This shaft brings the drive for a robot's tool flange into the wrist: a belt pulley turns it outside, and it turns a mitre gear inside. All positions are measured outward from the point where the two gear axes cross.

- Mitre gear: 8 mm bore, from 7.4 to 20 mm, set screw at 15.5 mm, then a 1 mm shim.
- Ball bearings 8 × 16 × 5 mm, from 21 to 26 mm and from 63 to 68 mm. Between them the housing's bore is 13 mm.
- Lip seal for a 10 mm shaft, from 59.5 to 62.5 mm; the shaft is pushed in through it from outside.
- Pulley: 8 mm bore, from 68 to 78 mm, set screw at 73.3 mm.
- Both hubs have a keyway for a 2 × 2 × 8 mm key, a quarter turn from the M3 set screw.
- 0.32 N m steady, 0.5 N m at peak, up to 5,200 rpm.
- Grease inside the seal, dust outside; 1,500 a year.

Both hubs and both bearings want 8 mm, and the seal wants 10. So the shaft is 8 mm at its ends and 10 mm between the bearings, which also makes the long span stiffer.

The thick part runs from 26.2 to 62.8 mm and stops 0.2 mm short of each bearing. It therefore doesn't fix the shaft endways. The gear does that through its shim on one side and the pulley on the other, each against a bearing's inner ring, so changing the shim really does shift the gear and set the backlash.

The shaft goes in with its inner end first, and that end of the thick part tapers from 9 mm at 20° to spare the seal's lip. At 5,200 rpm the lip rubs at 2.7 m/s, so the track is hardened and ground. The material is 42CrMo4 bar. Each end has a keyway for the torque and, a quarter turn away, a flat for the set screw. The inner end stops 8 mm from the crossing point, just inside the gear's bore.

The model, in CadQuery:

```python
"""Cross shaft."""

import math
import cadquery as cq

LEAD_IN = 0.5
SEAL_CONE = 20

CROSS_SHAFT_SEAL = (10, 14, 3)
SHAFT_D, FLAT_AT = 8, 3.5  # the wrist's shafts and their set screw flats
KEY_W = 2
KEY_L = 8
KEY_FLOOR = 2.8
SHAFT_FLATS = [(12, 19), (70, 77)]
SHAFT_KEYS = [14.5, 72.5]

r = SHAFT_D / 2
seal_r = CROSS_SHAFT_SEAL[0] / 2
cone_r = 9 / 2  # to which the edge tapers for the lip seal
cone_l = (seal_r - cone_r) / math.tan(math.radians(SEAL_CONE))

piece = (
    cq.Workplane("XZ")
    .polyline([
        (0, 8),
        (r - LEAD_IN, 8),
        (r, 8 + LEAD_IN),
        (r, 26.2),
        (cone_r, 26.2),
        (seal_r, 26.2 + cone_l),
        (seal_r, 62.8 - 0.2),
        (seal_r - 0.2, 62.8),
        (r, 62.8),
        (r, 78 - LEAD_IN),
        (r - LEAD_IN, 78),
        (0, 78),
    ])
    .close()
    .revolve(360, (0, 0, 0), (0, 1, 0))
)

# For each hub a flat for its set screw and, a quarter turn on, the keyway that drives it.
for z0, z1 in SHAFT_FLATS:
    flat = (
        cq.Workplane("YZ", origin=(FLAT_AT, 0, (z0 + z1) / 2))
        .rect(14, z1 - z0)
        .extrude(1)
    )
    piece = piece.cut(flat)

keyways = (
    cq.Workplane("ZX", origin=(0, KEY_FLOOR, 0))
    .pushPoints([(z, 0) for z in SHAFT_KEYS])
    .slot2D(KEY_L, KEY_W)
    .extrude(r)
)

result = piece.cut(keyways)
```
